- Closes the tail end of a small plotter's tubular bed and serves as its third foot. The other two feet are at the far end.
- Datum: the table, under the middle of the bed's width.
- The bed's end is 76.2 wide and 44.5 high, with its underside 6.5 above the table.
- It has four M4 threads, 9 deep, on 69 x 33.5, centred 28.75 above the table. The screws are countersunk M4 x 12.
- The heads must not stand out, as hands carry the machine here.
- It bears part of a 1.45 kg machine on a bench that may be uneven.
- 400 a year, indoors.

One plate can be both cover and foot. It is milled from 4.8 mm 6061 and stands 3.2 mm past the bed at the sides and top, which hides the sawn edge.

The foot is an arc of 40 mm radius that touches the table at its middle. With two feet at the other end, a single contact here lets the machine stand without rocking. Fillets of 6 mm lead the arc into the straight lower edge.

The countersinks are 9 mm across, enough to sink the M4 heads. A 12 mm screw then reaches 7.2 mm into the bed, within its 9 mm of thread. The top corners are rounded to 6 mm and all outer edges are broken by 0.4 mm for the hands.

The part in CadQuery (millimetres):

```python
"""Tail cap. Inner face on z = 0; its arc is the machine's third foot."""

from math import acos, sin
import cadquery as cq

M4_CLEAR = 4.5
M4_SINK = 9
EDGE = 0.4  # broken edges
STRUT_W = 76.2
STRUT_H = 44.5
FOOT_H = 6.5
STRUT_Z = FOOT_H + STRUT_H / 2
STRUT_TOP = FOOT_H + STRUT_H
END_SCREWS = (69, 33.5)
PLATE_T, RIM = 4.8, 3.2  # end plates; how far they stand over the strut
CAP_R, CAP_FOOT_R = 6, 40


def grid(across, up, x=0, y=0):
    """The corners of a screw pattern about (x, y)."""
    return [(x + i * across / 2, y + j * up / 2) for i, j in ((-1, -1), (1, -1), (1, 1), (-1, 1))]


END_HOLES = grid(*END_SCREWS, 0, STRUT_Z)  # about the strut's middle

half = STRUT_W / 2 + RIM
chord = CAP_FOOT_R * sin(acos(1 - FOOT_H / CAP_FOOT_R))

cap = (
    cq.Workplane("XY")
    .moveTo(-half, FOOT_H)
    .lineTo(-chord, FOOT_H)
    .threePointArc((0, 0), (chord, FOOT_H))
    .lineTo(half, FOOT_H)
    .lineTo(half, STRUT_TOP + RIM)
    .lineTo(-half, STRUT_TOP + RIM)
    .close()
    .extrude(PLATE_T)
)
cap = cap.edges("|Z").filter(lambda e: abs(abs(e.Center().x) - chord) < 0.01).fillet(6)
cap = cap.edges("|Z and >Y").fillet(CAP_R)
cap = cap.edges("|Z").filter(
    lambda e: abs(abs(e.Center().x) - half) < 0.01 and abs(e.Center().y - FOOT_H) < 0.01
).fillet(2)
cap = cap.faces("|Z").edges().chamfer(EDGE)
cap = (
    cap.faces(">Z")
    .workplane(origin=(0, 0, 0))
    .pushPoints(END_HOLES)
    .cskHole(M4_CLEAR, M4_SINK, 90)
)

result = cap
```
